A sprung wheel fork swings 26 degrees on this pin, which must come out again for service; a robot has two forks, so two pins are needed a year. Measured from the outside of the first chassis lug, that lug spans 0 to 7.2 mm and the second 53.6 to 58.5, both plastic with 4.15 mm bores, and the fork fills 7.5 to 53 with bores of 4.2 to 4.5 mm. The fork's last 2 mm are a steel leg, which has the tightest bore and brings most of the load. The pin carries up to 255 N across its axis when the wheel hits a bump, and almost nothing along it, in grease on dusty indoor floors.

The bores set the diameter at 4 mm, and bright stainless bar of that size already has a good surface. It is sawn, faced and grooved, and its outside is left as drawn.

Even if one lug took the whole 255 N, the shear would be 255/12.6 = 20 MPa. Bending asks more. The gaps between fork and lugs are only 0.3 and 0.6 mm, but from the middle of the steel leg to the middle of the second lug it is 4.05 mm. With the whole load there, that makes 255 x 4.05 = 1033 N mm, and over the pin's 6.28 mm³ 164 MPa. Soft stainless bar yields at about 200 MPa and drawn bar higher, so there is nothing to gain from a harder steel.

For service I hold it with an E-clip at each end instead of a press fit, which would wear the plastic each time. The 3.2 mm grooves are 0.7 mm wide, and their inner sides are 59.1 mm apart. That is 0.6 mm more than the lugs measure over all, so the clips never squeeze them. The pin is 63.5 mm long, with 0.4 mm chamfers to lead it through.

The part in build123d (millimetres):

```python
"""Pivot pin, along z from its end, which lies 2.5 mm outside the first lug's outer face."""

from build123d import *

SLIP = 0.3
PIVOT_CLIP = dict(groove=3.2, seat=0.7, outside=7, thick=0.6)  # DIN 6799 3.2
PIN_CHAMFER = 0.4
PIN_D, PIN_TIP, PIN_X, LUG_X = 4, 2.2, 88, 146.5
ADD, CUT = Mode.ADD, Mode.SUBTRACT
LOW = (Align.CENTER, Align.CENTER, Align.MIN)
SIDES = (1, -1)  # left, right


def mirrored(spots):
    """Each spot and its twin on the robot's other side."""
    return [(side * spot[0], *spot[1:]) for side in SIDES for spot in spots]


def rounds(axis, spots, d, start, end, mode=ADD, both=False):
    """Bosses or holes along an axis; each spot gives the other two coordinates."""
    mid = (start + end) / 2
    middles = [{"x": (mid, a, b), "y": (a, mid, b), "z": (a, b, mid)}[axis] for a, b in spots]
    with Locations(*(mirrored(middles) if both else middles)):
        Cylinder(d / 2, abs(end - start), rotation={"x": (0, 90, 0), "y": (90, 0, 0), "z": (0, 0, 0)}[axis], mode=mode)


PIN_L = LUG_X - PIN_X + 2 * (SLIP + PIN_TIP)
PIN_GROOVES = (PIN_TIP - PIVOT_CLIP["seat"], PIN_L - PIN_TIP)
d = PIN_D
length = PIN_L
grooves = PIN_GROOVES
clip = PIVOT_CLIP

with BuildPart() as pin:
    Cylinder(d / 2, length, align=LOW)
    chamfer(pin.edges().filter_by(GeomType.CIRCLE), PIN_CHAMFER)
    for z in grooves:
        rounds("z", [(0, 0)], d + 1, z, z + clip["seat"], CUT)
        rounds("z", [(0, 0)], clip["groove"], z, z + clip["seat"])

result = pin.part
```
